- Wheel rim for a small robot used in schools. The outer side is on show and should look bright.
- Datum: the wheel's middle plane and axle; outward is positive.
- Drive: a 12 mm hexagon, 10 mm long, with its end at 0 and its body inward of that. An M4 thread, 8 mm deep, runs along its axis.
- Tyre: two beads of 56 mm inside diameter, each filling the space from 11.5 to 15.5 mm either side of the middle. They are stretched on over the rim's edge and glued.
- The robot's side wall stands at −20 mm, with screw heads to −18.35 mm.
- Loads at the tread, 43 mm radius: 40 N upward, 25 N sideways in turns; torque 1.0 N m.
- The wheel comes off with one screw, many times over its life.
- 8,000 a year.

At 8,000 a year an injection mould is justified, and ABS takes chrome well. The rim is 60 mm in diameter and 35 mm wide, which keeps it clear of the wall.

The bead grooves are undercuts, so two slides form them. They are 2 mm deep, and the barrel beneath keeps 1.4 to 1.8 mm of wall. Everything inside the barrel pulls straight along the axle with draft.

The hexagon enters 6.5 mm. Its socket opens from about 12.16 to 12.27 mm across flats over that length, so the wheel slides off by hand. A sleeve round the screw bears on the hexagon's end, so the clamping force runs straight through it and doesn't bend the spokes. The space round the sleeve is cored out to keep the walls thin. ABS creeps under a screw, so the wheel screw needs its own locking.

Five spokes, 7.5 mm wide, join the dished hub to the barrel. The screw's head is sunk inside the hub, behind the rim's edge.

The model, in CadQuery:

```python
"""Rim."""

import math

import cadquery as cq

M4_CLEAR = 4.5
HEX_AF = 12  # 12 mm model-car wheel hexagon
RIM_D, RIM_W = 60, 35
RIM_R, RIM_FACE = RIM_D / 2, RIM_W / 2
SEAT_R, SEAT_FROM, SEAT_TO = 28, 11.5, 15.5  # bead grooves
BEAD_RIB_R, BEAD_RIB_W, GROOVE_DRAFT = 29.5, 1.5, 0.2
LIP = [(28.2, RIM_FACE), (28, 16.7), (27.2, 16.7), (27, 15.7), (26.3, 15.7), (26.2, 15)]
BARREL_END_R, BARREL_CHAMFER = 26.6, 0.8
SPOKE_FACE = [LIP[-1], (23.5, 11.8), (20.2, 10.3), (19.2, 10.5)]
DISH_FACE = [(17.8, 8.2), (12.8, 12), (12.2, 12), (6.5, 8)]
HUB_R, HUB_TOP, HUB_BORE_R, HUB_SEAT, HUB_DRAFT = 6.2, 14, 4.4, 10, 0.15
DISC_BACK = [(8.6, 7.2), (12.5, 9.8), (17.2, 6.2), (18.8, 6.2), (20.2, 8.2), (24.5, 10), (27, 12.6)]
SOCKET_R, SOCKET_DEPTH, SOCKET_ROOF, SOCKET_PLAY, SLEEVE_R = 8.4, 6.5, 6.3, 0.05, 4
SPOKES, SPOKE_W = 5, 7.5
WINDOW_IN_R, WINDOW_OUT_R, WINDOW_CORNER_R = 20, 27.6, 3
HUB_RIB_T, RIM_FILLET = 1.3, 0.8
DRAFT = 1
HUB_FACE = [(HUB_R, HUB_TOP), (HUB_BORE_R + HUB_DRAFT, HUB_TOP), (HUB_BORE_R, HUB_SEAT), (M4_CLEAR / 2, HUB_SEAT)]
BEAD_GROOVE = [(RIM_R, SEAT_TO + GROOVE_DRAFT), (SEAT_R, SEAT_TO), (SEAT_R, SEAT_FROM + GROOVE_DRAFT), (BEAD_RIB_R, SEAT_FROM)]
BEAD_RIB_BACK = [(BEAD_RIB_R, SEAT_FROM - BEAD_RIB_W + GROOVE_DRAFT), (SEAT_R, SEAT_FROM - BEAD_RIB_W)]


def mirrored(points):
    return [(r, -z) for r, z in reversed(points)]


def rim_windows():
    return (
        cq.Sketch()
        .circle(WINDOW_OUT_R)
        .circle(WINDOW_IN_R, mode="s")
        .parray(RIM_R / 2 + SPOKE_W, 0, 360, SPOKES)
        .rect(RIM_R, SPOKE_W, mode="s")
        .reset()
        .vertices()
        .fillet(WINDOW_CORNER_R)
        .reset()
    )


rib_envelope = (
    cq.Workplane("XZ")
    .polyline([(HUB_R - 0.5, DISH_FACE[-1][1] - 0.5), (DISH_FACE[2][0] + 0.3, DISH_FACE[2][1] - 0.3), (HUB_R - 0.5, HUB_TOP - 0.3)])
    .close()
    .revolve(360, (0, 0, 0), (0, 1, 0))
)
ribs = (
    cq.Workplane("XY")
    .workplane(offset=DISH_FACE[-1][1] - 1)
    .polarArray(HUB_R + 3, 0, 360, SPOKES)
    .rect(10, HUB_RIB_T)
    .extrude(HUB_TOP - DISH_FACE[-1][1] + 1, taper=DRAFT)
    .intersect(rib_envelope)
)

# spokes, dish and hub
profile = [
    (DISC_BACK[-1][0], SPOKE_FACE[0][1]), *SPOKE_FACE, *DISH_FACE, *HUB_FACE,
    (M4_CLEAR / 2 + HUB_DRAFT, 0), (SLEEVE_R, 0), (SLEEVE_R + HUB_DRAFT, SOCKET_ROOF),
    (DISC_BACK[0][0], SOCKET_ROOF), *DISC_BACK,
]
hollows = [*SPOKE_FACE[1:3], DISH_FACE[0], DISH_FACE[-1], *DISC_BACK[:2], *DISC_BACK[4:6]]
disc = (
    cq.Sketch()
    .polygon([*profile, profile[0]])
    .vertices()
    .filter(lambda v: (round(v.X, 3), round(v.Y, 3)) in hollows)
    .fillet(RIM_FILLET)
    .reset()
)
windows = (
    cq.Workplane("XY")
    .workplane(offset=SPOKE_FACE[0][1])
    .placeSketch(rim_windows())
    .extrude(-HUB_SEAT, taper=-DRAFT)
)
rim = cq.Workplane("XZ").placeSketch(disc).revolve(360, (0, 0, 0), (0, 1, 0)).cut(windows)

# barrel, with its lip and two bead grooves
outside = [(RIM_R, RIM_FACE), *BEAD_GROOVE, *BEAD_RIB_BACK]
barrel = (
    cq.Workplane("XZ")
    .polyline([*outside, *mirrored(outside), (BARREL_END_R + BARREL_CHAMFER, -RIM_FACE), (BARREL_END_R, BARREL_CHAMFER - RIM_FACE), *reversed(LIP)])
    .close()
    .revolve(360, (0, 0, 0), (0, 1, 0))
)

# takes the 12 mm wheel hexagon
socket_height = SOCKET_DEPTH + SOCKET_ROOF
mouth_af = HEX_AF + SOCKET_PLAY + 2 * socket_height * math.tan(math.radians(DRAFT / 2))
hexagon = (
    cq.Workplane("XY")
    .workplane(offset=-SOCKET_DEPTH)
    .polygon(6, mouth_af / math.cos(math.pi / 6))
    .extrude(socket_height, taper=DRAFT / 2)
)
socket = (
    cq.Workplane(obj=cq.Solid.makeCone(SOCKET_R, DISC_BACK[0][0], socket_height, cq.Vector(0, 0, -SOCKET_DEPTH)))
    .cut(hexagon)
    .faces("<Z")
    .edges("not %CIRCLE")
    .chamfer(0.4)
)

result = rim.union(barrel).union(ribs).union(socket)
```
